On a knee brace, the outer half of the calf cuff holds the shin over a 125 mm liner and carries a motion sensor and a skin electrode, in sweat and drips. Taking the cuff's axis at its lower rim as origin, angles from straight outward and z up, an arm wall of radius 62.5–67.5 meets the top rim at z 120 with 2 mm dowels at 0 and ±24° and 2.2 mm screws at ±57°, all on radius 65, and a stumble puts 67 N forward there; the other half has pockets in front at z 112 and behind at z 8, 11 mm snap tongues in front at z 8 and behind at z 111, and windows about 80 mm high round z 60. A 21 × 34 mm sensor cover sits 23° rearward at z 99, with screws 5.5 mm forward of its middle at z 94.8 and 110.2, a 22 × 36 mm cushion lies 23° forward at z 99, and 20 mm straps pass at z 15 and 105; 50 a year.

The shell follows one patient's leg, so PLA printed on a rim suits it. Its wall is 6 mm, which contains the arm's 5 mm wall and gives the 11 mm deep screw holes enough plastic.

A tighter radius and thicker wall make this a stiff half cuff. Its snap barbs are therefore only 1.2 mm high and bite 1.0 mm after play; taller ones would need a harder pull to free.

Four hexagonal vents, 24 mm across flats, stand in a diamond between the strap slots, clear of the sensor. The sensor gets a flat seat 2.5 mm proud of the curve, so its cover's gasket can lie flat all round; the cover's one opening, the cable's notch, faces down and drains it. Two posts, 1.2 mm high, lift the circuit board off that seat.

Inside, a shallow flat recess holds the electrode's cushion. The rear of the top rim is bevelled, 0.8 mm inside and 2 mm outside, since it swings toward the thigh when the knee bends.

The model, in CadQuery:

```python
"""Outer calf shell."""

import cadquery as cq
from math import cos, radians, sin, sqrt

INNER, OUTER = 1, -1  # the sides of the leg, as signs of x
FRONT, REAR = -1, 1  # the seams, as signs of y
PLAY, LEAD_IN = 0.3, 0.5  # between printed faces that slide together

# The calf's cuff
RADIUS, WALL, HEIGHT = 68.5, 6, 120
BORE = RADIUS - WALL
FRONT_WINDOW, REAR_WINDOW = (47.5, 40), (50, 40.5)  # half width and half height of the oval
SLOT_ANGLE = 40  # of the strap slots, from the hinge axis
SLOT_INSET = 15  # from a rim to the middle of a slot
BARB = 1.2  # height of the seam keys' barbs

WINDOW_FLARE, WINDOW_LAND = 4.5, 1
SKIN_BEVEL = 0.5
RIM_BEVELS, RIM_BEVEL_SPAN = (0.8, 2), 34  # inside and outside on the upper rim, between the yokes' tips
VENT_BEVEL, VENT_CORNER_R = 1.6, 1.8
SLOT_W, SLOT_H = 12, 23  # for 20 mm webbing
HEX_FLATS, HEX_TURN, HEX_RISE = 24, 20, 34.5
KEY_L, KEY_W, KEY_PLAY, KEY_ROOM = 12, 11, 0.2, 0.6
KEY_DEPTHS = {FRONT: (-1.2, 1.2), REAR: (0.3, 2)}  # of a key's back and face, from the side of the wall in which it lies
BARB_AT, BARB_LAND, KEY_TIP = 4, 1, 1.2
ARM_T = 5
ARM_RADIUS = RADIUS - 1  # outside of the yoke at the cuff
LUG_ANGLE = 57  # of the screws, from the hinge axis
DOWEL_ANGLES = (-24, 0, 24)
DOWEL_D, DOWEL_L, GLUE_GAP = 2, 16, 0.1  # ISO 2338
TAPPING_PILOT = 1.8
LUG_PILOT_L = 11
POST_D = 5
IMU_HOLES = ((5.5, -7.7), (5.5, 7.7))
CUSHION, CUSHION_SINK = (22, 36, 8), 0.3  # foam under each electrode
CALF_PAD = (203, 99)
POD_AT = (157, 99)
POD_W = 21
POD_L = 34
POD_R = 3
POD_SEAT, POD_POST_H, POD_IMU_Y, POD_PILOT_L = 2.5, 1.2, 3.5, 7


def polar(radius, angle):
    return radius * cos(radians(angle)), radius * sin(radians(angle))


def radial(angle, z=0, radius=0):
    """An upright plane that faces away from the leg, at an angle from +x."""
    return cq.Plane(origin=(*polar(radius, angle), z), xDir=(*polar(1, angle + 90), 0), normal=(*polar(1, angle), 0))


def arm_places(angles):
    """Points in the upper rim, along the middle of the outer arm's yoke."""
    return [(OUTER * x, y) for x, y in (polar(ARM_RADIUS - ARM_T / 2, angle) for angle in angles)]


def seam_keys():
    """Each key's seam, the side that bears it, and its plane: x the way it goes in, y into the wall.
    Front keys lie on the leg's side of the wall and rear keys in its outer face; their bearers alternate, so that neither half can shift."""
    low = (HEIGHT / 2 - FRONT_WINDOW[1] - WINDOW_FLARE) / 2
    keys = [(FRONT, INNER, low), (FRONT, OUTER, HEIGHT - low),
            (REAR, OUTER, low), (REAR, INNER, HEIGHT - low - RIM_BEVELS[1] / 2)]
    for seam, bearer, z in keys:
        yield seam, bearer, cq.Plane(origin=(0, RADIUS if seam == REAR else -BORE, z), xDir=(-bearer, 0, 0), normal=(0, 0, bearer))


POD_PLANE = radial(*POD_AT, RADIUS + POD_SEAT)
POD_SCREWS = [(x, POD_IMU_Y + y) for x, y in IMU_HOLES]  # the calf's module has its socket downward


def window(way, half_w, half_h):
    """An oval opening in front (-1) or behind (1): square to the outer face for a short land, then flared toward the skin above and below."""
    outside, land, inside = RADIUS + WINDOW_LAND / 2, RADIUS - WINDOW_LAND, BORE - WINDOW_LAND / 4

    def oval(radius, rise, flat_at=None):
        """Wrapped on a cylinder, or flat at a distance from the leg's axis."""
        width = half_w * max(radius, land) / RADIUS
        points = [cq.Vector(width * x, way * (flat_at or sqrt(radius ** 2 - (width * x) ** 2)), HEIGHT / 2 + (half_h + rise) * z)
                  for x, z in (polar(1, angle) for angle in range(90, 450, 10))]
        edge = cq.Edge.makeSpline(points, periodic=True, parameters=list(range(len(points) + 1)))
        return cq.Wire.assembleEdges([edge])

    return cq.Solid.makeLoft([oval(outside, 0, outside + 1), oval(outside, 0), oval(land, 0),
                              oval(inside, WINDOW_FLARE), oval(inside, WINDOW_FLARE, WALL)], True)


def hexagon_vent(turn, rise):
    """One of four hexagons in a diamond, each with a corner toward the middle."""
    start = 30 if rise else 0
    corners = [polar(HEX_FLATS / 2 / cos(radians(30)), start + 60 * i) for i in range(6)]
    hexagon = cq.Sketch().polygon([*corners, corners[0]]).vertices().fillet(VENT_CORNER_R)
    return cq.Workplane(radial(180 + turn, HEIGHT / 2 + rise, BORE - WALL)).placeSketch(hexagon).extrude(2 * WALL + 1)


def key_outline(seam):
    """A seam key from above: a tongue whose barb is ramped both ways, gently to go in and at 45 degrees to come out. The half shells are its spring."""
    back, face = KEY_DEPTHS[seam]
    heel = -round(sqrt(BORE ** 2 - (BORE + back) ** 2)) - 1 if seam == FRONT else -1
    crest, tip = BARB_AT + BARB, back + LEAD_IN
    return [(heel, back), (crest, back), (KEY_L, tip), (KEY_L, tip + KEY_TIP), (crest + BARB_LAND, face + BARB), (crest, face + BARB),
            (BARB_AT, face), (heel, face)]


def catch_outline(seam):
    """The pocket that takes a key, with a lead-in at its mouth and a groove for the barb."""
    floor, edge, end = KEY_DEPTHS[seam][1] + KEY_PLAY, BARB_AT - KEY_PLAY / 2, KEY_L + KEY_ROOM
    return [(0, -WALL), (end, -WALL), (end, floor), (edge + BARB + BARB_LAND + KEY_ROOM, floor + BARB), (edge + BARB, floor + BARB),
            (edge, floor), (2 * LEAD_IN, floor), (0, floor + LEAD_IN)]


def half_shell():
    """Half a cuff, cut through its two windows, with its slots, vents, seams and the holes for its arm."""
    shell = (
        cq.Workplane("XY")
        .circle(RADIUS)
        .circle(BORE)
        .extrude(HEIGHT)
        .faces("<Z")
        .edges(cq.selectors.RadiusNthSelector(0))
        .chamfer(SKIN_BEVEL)
    )

    # Behind the knee the rim is bevelled
    for radius, bevel in zip((BORE, RADIUS), RIM_BEVELS):
        cutter = (
            cq.Workplane("XZ")
            .moveTo(radius, HEIGHT)
            .polygon(4, 2 * bevel)
            .revolve(RIM_BEVEL_SPAN, (0, 0, 0), (0, 1, 0))
            .rotate((0, 0, 0), (0, 0, 1), 90 - RIM_BEVEL_SPAN / 2)
        )
        shell = shell.cut(cutter)

    shell = shell.cut(cq.Workplane(obj=window(FRONT, *FRONT_WINDOW))).cut(cq.Workplane(obj=window(REAR, *REAR_WINDOW)))
    shell = shell.cut(cq.Workplane("XY").box(2 * RADIUS, 4 * RADIUS, 3 * HEIGHT, centered=(False, True, True)))

    # Four strap slots and the vents, with broken edges
    for turn in (-SLOT_ANGLE, SLOT_ANGLE):
        for z in (SLOT_INSET, HEIGHT - SLOT_INSET):
            shell = shell.cut(cq.Workplane(radial(180 + turn, z)).slot2D(SLOT_H, SLOT_W, 90).extrude(RADIUS + 1))
    for turn, rise in ((-HEX_TURN, 0), (HEX_TURN, 0), (0, -HEX_RISE), (0, HEX_RISE)):
        shell = shell.cut(hexagon_vent(turn, rise))
    walls = [face for face in shell.faces("%CYLINDER").vals() if face.Area() > RADIUS * HEIGHT]
    mouths = [edge for face in walls for wire in face.innerWires() for edge in wire.Edges()]
    shell = shell.newObject(mouths).chamfer(VENT_BEVEL)

    # Keys and their catches
    for seam, bearer, plane in seam_keys():
        if bearer == OUTER:
            shell = shell.union(cq.Workplane(plane).polyline(key_outline(seam)).close().extrude(KEY_W / 2, both=True))
        else:
            shell = shell.cut(cq.Workplane(plane).polyline(catch_outline(seam)).close().extrude(KEY_W / 2 + LEAD_IN, both=True))

    # Holes for the arm's dowels and screws
    rim = cq.Workplane("XY", origin=(0, 0, HEIGHT))
    dowels = rim.pushPoints(arm_places(DOWEL_ANGLES)).circle((DOWEL_D + GLUE_GAP) / 2).extrude(-DOWEL_L / 2)
    lugs = rim.pushPoints(arm_places((-LUG_ANGLE, LUG_ANGLE))).circle(TAPPING_PILOT / 2).extrude(-LUG_PILOT_L)
    return shell.cut(dowels).cut(lugs)


def cushion_recess():
    """The recess for an electrode's cushion."""
    return (
        cq.Workplane(radial(*CALF_PAD, BORE + CUSHION_SINK))
        .rect(CUSHION[0] + 2 * PLAY, CUSHION[1] + 2 * PLAY)
        .extrude(-WALL)
    )


def make_outer_calf_shell():
    shell = half_shell().cut(cushion_recess())
    # Flat seat and two posts for the calf's sensor
    outline = cq.Sketch().rect(POD_W, POD_L).vertices().fillet(POD_R)
    seat = cq.Workplane(POD_PLANE).placeSketch(outline).extrude(-POD_SEAT - 1)
    posts = cq.Workplane(POD_PLANE).pushPoints(POD_SCREWS).circle(POST_D / 2).extrude(POD_POST_H)
    pilots = cq.Workplane(POD_PLANE).pushPoints(POD_SCREWS).circle(TAPPING_PILOT / 2).extrude(POD_PILOT_L, both=True)
    return shell.union(seat).union(posts).cut(pilots)


result = make_outer_calf_shell()
```
